- This ring passes 6 bar air from a robot's wrist into its turning tool flange.
- Datum: the front face of the wrist reducer's flange, 93 mm across. It has eight holes for M5 screws on an 82 mm circle, the first at 0°, and a 3 mm air hole on the same circle at 202.5°.
- The reducer's fixed nose, 72 mm in diameter, stands 13 mm out of that face.
- Tool flange: 63 mm in diameter, from 14 to 36 mm, turning at up to 610°/s. Its air hole is at 22.5 mm.
- Seals: two rotary glide rings for a 63 mm shaft, each needing a groove 67.9 mm in diameter and 2.2 mm wide.
- A 6 mm gauge pin, standing parallel to the axis at 22.5°, must mark the flange's zero on the front face.
- 150 a year.

The collar centres on the reducer's nose with a 72.02 mm bore, 13.5 mm deep, which leaves 0.5 mm at its end. From there the bore is 63.3 mm, close round the flange without touching it.

An air groove 3 mm wide lies at 22.5 mm, facing the flange's hole, with a seal groove 4.7 mm to each side. The collar is 31 mm long, which leaves 2.7 mm of metal in front of the outer seal. The zero notch is only 1.5 mm deep, so it stays clear of that groove.

Air enters at the rear, through an O-ring seat midway between two screws. A 3 mm hole runs forward and a 2.5 mm cross hole leads to the groove. The cross hole is drilled from outside, and its mouth is tapped M4 for a plug.

All the fits are round and share one axis, so the piece is turned, then drilled. 6061 keeps the wrist light, and the collar is hard anodised.

CAD program (FreeCAD, mm):

```python
"""Air collar."""

import math
import FreeCAD as App
import Part
from FreeCAD import Vector

FLANGE_X = 100
STOCK = 3  # machining stock on castings
LEAD_IN = 0.5  # chamfer of seats and spigots
SLIP = 0.02
GAUGE_D = 6  # at the zero of each axis a gauge pin enters a hole or notch in both links
WRIST_FRONT = 54
FLANGE_D = 63
FLANGE_T = 22
AIR_D, AIR_ANGLE, AIR_X, PORT_SEAL = 3, 202.5, 86.5, (7, 1.2)  # rotary air feed through J6
GLIDE_SEAL, GLIDE_PITCH = (67.9, 2.2), 9.4  # ISO 7425-2 grooves of its two rotary seals
REDUCER_D, REDUCER_FLANGE, REDUCER_CIRCLE, REDUCER_COUNT, REDUCER_NOSE = 93, 10, 82, 8, 72
PITCH = {4: 0.7}
CLEAR = {5: 5.5}
Z, ORIGIN = Vector(0, 0, 1), Vector(0, 0, 0)


def polar(r, angle):
    return Vector(r * math.cos(math.radians(angle)), r * math.sin(math.radians(angle)), 0)


def rod(origin, way, d, length):
    return Part.makeCylinder(d / 2, length, origin, way)


def spun(points):
    """Revolves the section (radius, height) about the Z axis."""
    wire = Part.makePolygon([Vector(r, 0, z) for r, z in [*points, points[0]]])
    return Part.Face(wire).revolve(ORIGIN, Z, 360)


def drilled(origin, way, d, depth):
    """A blind hole with a 140 degree point."""
    point = Part.makeCone(d / 2, 0, d / 2 * math.tan(math.radians(20)), origin + way * depth, way)
    return rod(origin, way, d, depth).fuse(point)


AIR_SPOT = polar(REDUCER_CIRCLE / 2, AIR_ANGLE)
COLLAR_L = 31
FLANGE_BACK = FLANGE_X - FLANGE_T
COLLAR_X = WRIST_FRONT + REDUCER_FLANGE
COLLAR_AIR_Z = AIR_X - COLLAR_X
GLIDE_Z = [COLLAR_AIR_Z + k * GLIDE_PITCH / 2 for k in (-1, 1)]
AIR_RADIAL = polar(1, AIR_ANGLE)

# The outside and the bore, with a lead-in at each edge
outer = REDUCER_D / 2
nose = (REDUCER_NOSE + SLIP) / 2
bore = (FLANGE_D + 0.3) / 2
step = FLANGE_BACK - COLLAR_X - 0.5
collar = spun([
    (outer - LEAD_IN, 0), (outer, LEAD_IN),
    (outer, COLLAR_L - LEAD_IN), (outer - LEAD_IN, COLLAR_L),
    (bore + LEAD_IN, COLLAR_L), (bore, COLLAR_L - LEAD_IN),
    (bore, step + LEAD_IN), (bore + LEAD_IN, step),
    (nose, step), (nose, LEAD_IN), (nose + LEAD_IN, 0),
])

grooves = [(COLLAR_AIR_Z, 3, FLANGE_D + 4), *[(z, GLIDE_SEAL[1], GLIDE_SEAL[0]) for z in GLIDE_Z]]
for z, width, d in grooves:
    collar = collar.cut(rod(Z * (z - width / 2), Z, d, width))

# screws
cuts = [rod(polar(REDUCER_CIRCLE / 2, 360 * k / REDUCER_COUNT), Z, CLEAR[5], COLLAR_L) for k in range(REDUCER_COUNT)]

# J6 zero: a notch across the front face, opposite the air inlet
notch = Part.makeBox(24, GAUGE_D, 1.5 + STOCK, Vector(FLANGE_D / 2 - 4, -GAUGE_D / 2, COLLAR_L - 1.5))
notch.rotate(ORIGIN, Z, AIR_ANGLE - 180)
cuts.append(notch)

# O-ring and air inlet
cuts.append(rod(AIR_SPOT, Z, *PORT_SEAL))
cuts.append(drilled(AIR_SPOT, Z, AIR_D, COLLAR_AIR_Z + 3))

# air to the groove
side = AIR_RADIAL * outer + Z * COLLAR_AIR_Z
inward = AIR_RADIAL * -1
cuts.append(rod(side, inward, AIR_D - 0.5, 15.5))

# plug: a blind tap needs room under it
cuts.append(rod(side + AIR_RADIAL, inward, 4, 4.2 + 1))
cuts.append(drilled(side, inward, 4 - PITCH[4], 4.2 + 3 * PITCH[4]))

for cut in cuts:
    collar = collar.cut(cut)

result = collar.removeSplitter()
Part.show(result)
```
